- Closes a hollow PP float by welding, and hangs it on the lever of an air vent.
- Datum: centre of the float body's rim, z up, vent shut.
- Body: 23 mm outside, 16 mm bore narrowing to 15.4 mm, 26 mm deep, with a flash recess 0.8 mm deep at the rim. It weighs 6.2 g.
- The welded float should weigh 9 to 11 g, to pull the vent open at 3 bar.
- Lever pin: 1.5 mm, along y at z = 6.5. It sits at x = −7.8 with the vent shut and moves to −7.1 as it opens. The lever's rails are 4.5 mm apart there.
- A shutter's barb, 2.3 mm across, hangs over the top at x = 5, down to z = 2.7. The float must be free to rise 1.5 mm more, to make up for moulding tolerances.
- Hot glycol water, 110 °C briefly.
- Number: 100,000 yearly.

Weight shapes the underside. A plain lid would weigh about 1.1 g and leave the float at 7.3 g. A skirt 3.5 mm thick reaching 24 mm down into the body brings the top to 3.7 g and the float to 9.9 g.

Above the 2 mm flange stands a fin, 2.4 mm thick, between the lever's rails. Its closed slot is 1.7 mm high and lets the pin wander 0.8 mm beyond its path at each end.

The flange's surface is at z = 2, only 0.7 mm under the barb. A dimple, 5 mm across and 1.6 mm deep, makes that 2.3 mm, so the float can keep rising until the nozzle is shut. The plug behind it leaves 1.9 mm of wall.

It is PP like the body. A 16.3 mm step, 0.15 mm oversize all round, melts in the ultrasonic weld. The mould parts under the flange, and a slide forms the slot.

The part in CadQuery (millimetres):

```python
"""Float top."""

from math import asin, cos, degrees, radians, tan
import cadquery as cq

DRAFT = tan(radians(0.6))  # of the mouldings
RIM_Z = 102
CHAMBER_FLOOR = 54
SPOUT_X = 5
NOZZLE_L = 7.5
SHORT_ARM, LONG_ARM = 2.2, 15
PIN_HOLE = 1.7
FLOAT_D, FLOAT_H, FLOAT_WALL, FLOAT_TOP_T, FLOAT_DROP = 23, 29.5, 3.5, 2, 4.5
WELD_MELT, WELD_L, FLASH_TRAP = 0.15, 1.4, 0.8  # a shear joint for the ultrasonic weld
BALLAST_L, BALLAST_T = 24, 3.5  # brings the float to 10 g, which pulls the shutter open against 3.5 bar
FIN_T, FIN_W, FIN_WALL, HOOK_PLAY = 2.4, 6.5, 1.5, 0.8  # the float hangs on its pin by a closed slot
DIMPLE_D, DIMPLE_DEPTH = 5, 1.6  # clears the shutter's barb, so that the float can rise until the nozzle is shut
PIVOT_X, PIVOT_Z = SPOUT_X + SHORT_ARM, RIM_Z - NOZZLE_L
HOOK_X, HOOK_Z = PIVOT_X - LONG_ARM, PIVOT_Z - FLOAT_DROP - CHAMBER_FLOOR - FLOAT_H
LEVER_SWING = degrees(asin(FLOAT_DROP / LONG_ARM))
HOOK_OPEN_X = PIVOT_X - LONG_ARM * cos(radians(LEVER_SWING))


def hook_slot(length=FIN_T):
    """Lets the float's pin wander as the lever swings."""
    return (
        cq.Workplane("XZ", origin=((HOOK_X + HOOK_OPEN_X) / 2, 0, HOOK_Z))
        .slot2D(HOOK_OPEN_X - HOOK_X + 2 * HOOK_PLAY + PIN_HOLE, PIN_HOLE)
        .extrude(length / 2 + 0.1, both=True)
    )


r, top = FLOAT_D / 2, HOOK_Z + PIN_HOLE / 2 + FIN_WALL
weld, plug, lean = r - FLOAT_WALL + WELD_MELT, r - FLOAT_WALL - 0.15, DRAFT * BALLAST_L
weld_end = -FLASH_TRAP - WELD_L

lid = (
    cq.Workplane("XZ")
    .polyline([
        (0, -1.5), (plug - BALLAST_T, -1.5), (plug - BALLAST_T + lean, -BALLAST_L),
        (plug - lean, -BALLAST_L), (plug, weld_end - 0.3), (weld, weld_end),
        (weld + 0.03, 0), (r, 0), (r, FLOAT_TOP_T), (0, FLOAT_TOP_T),
    ])
    .close()
    .revolve(360, (0, 0, 0), (0, 1, 0))
)
lid = lid.faces(">Z").edges().fillet(0.3)
lid = lid.edges(cq.selectors.BoxSelector((-1, -1, -1.6), (1, 1, -1.4))).fillet(1.5)

fin = (
    cq.Workplane("XY", origin=((HOOK_X + HOOK_OPEN_X) / 2, 0, FLOAT_TOP_T))
    .rect(FIN_W, FIN_T)
    .extrude(top - FLOAT_TOP_T, taper=0.6)
    .faces(">Z").edges("|Y").fillet(2.2)
)

dimple = (
    cq.Workplane("XY", origin=(SPOUT_X, 0, FLOAT_TOP_T))
    .circle(DIMPLE_D / 2)
    .extrude(-DIMPLE_DEPTH, taper=3)
    .faces("<Z").edges().fillet(0.5)
)

result = lid.union(fin).cut(hook_slot()).cut(dimple)
```
